- The sliding half of a throttle on top of a biosafety cabinet. An installer sets the exhaust flow with it, about 0.133 m³/s, and then locks it.
- It lies on a fixed horizontal plate. Datum: the centre of that plate's seven openings, each 350 mm from front to back and 40 mm wide, side by side at 80 mm pitch.
- The fixed plate ends 195 mm in front of the datum, 202 mm behind it and 304 mm to each side. The sliding half must stay within these edges.
- Two M5 studs with thumb nuts stand 192 mm behind the datum, 200 mm to the left and right.
- It must go from fully open to a quarter of the open area, but must never shut off the exhaust.
- It lifts off without tools, so that the filter below can be scanned for leaks.
- Filtered room air; wiped with ethanol.
- 2,000 a year.

I repeat the fixed plate's seven openings in a flat sheet of 1.5 mm 304 and slide it sideways. A small movement then works on all seven at once.

The travel is 30 mm. Each 40 mm opening still has 10 mm left at the end, so the exhaust cannot be closed by mistake. The free area goes from 0.098 to 0.0245 m², and the air speeds up from 1.4 to 5.4 m/s. With a discharge coefficient of 0.6, the loss rises from about 3 to 49 Pa at full flow. The actual range is to be tested with the filter.

Two slots, 5.3 mm wide, run on the studs and set both ends of the travel. The thumb nuts clamp beside them, and with the nuts off the sheet lifts straight up.

The sheet slides to the left only. Its right margin is 40 mm, because it has to cover part of the first opening. The left margin covers nothing and is 14 mm, so at full travel the sheet ends level with the fixed plate.

CAD program (OpenSCAD, mm):

```openscad
// Damper, drawn fully open and at the cabinet's x and y: the datum, the centre of
// the fixed plate's openings, is at EXHAUST_AT. The sheet's underside is drawn at
// z = ROOF_Z, the roof's top; in place it lies 4.5 mm higher, on a 3 mm seat and the
// 1.5 mm fixed plate.
// The front is toward -x and the left toward +y.

$fn = 96;

SIDES = [1, -1];
T = 1.5;
ROOF_Z = 1428;
EXHAUST_AT = [-260, 180];
VENT_W = 40;
VENT_L = 350;
VENT_COUNT = 7;
DAMPER_TRAVEL = 30;
DAMPER_FORE = -455;
DAMPER_X = -68;
DAMPER_STUDS = [for (k = SIDES) [DAMPER_X, EXHAUST_AT[1] + k * 200]];
SLOT_W = 5.3;

module rectangle(x0, y0, x1, y1) {
    translate([x0, y0])
        square([x1 - x0, y1 - y0]);
}

module vents() {
    for (i = [0 : VENT_COUNT - 1])
        translate(EXHAUST_AT + [0, (i - (VENT_COUNT - 1) / 2) * 2 * VENT_W])
            square([VENT_L, VENT_W], center = true);
}

module stud_slot() {
    hull()
        for (y = [-DAMPER_TRAVEL, 0])
            translate([0, y])
                circle(d = SLOT_W);
}

module damper() {
    translate([0, 0, ROOF_Z])
        linear_extrude(T)
            difference() {
                rectangle(DAMPER_FORE, EXHAUST_AT[1] - 300, DAMPER_X + 10, EXHAUST_AT[1] + 274);
                vents();
                for (p = DAMPER_STUDS)
                    translate(p)
                        stud_slot();
            }
}

damper();
```
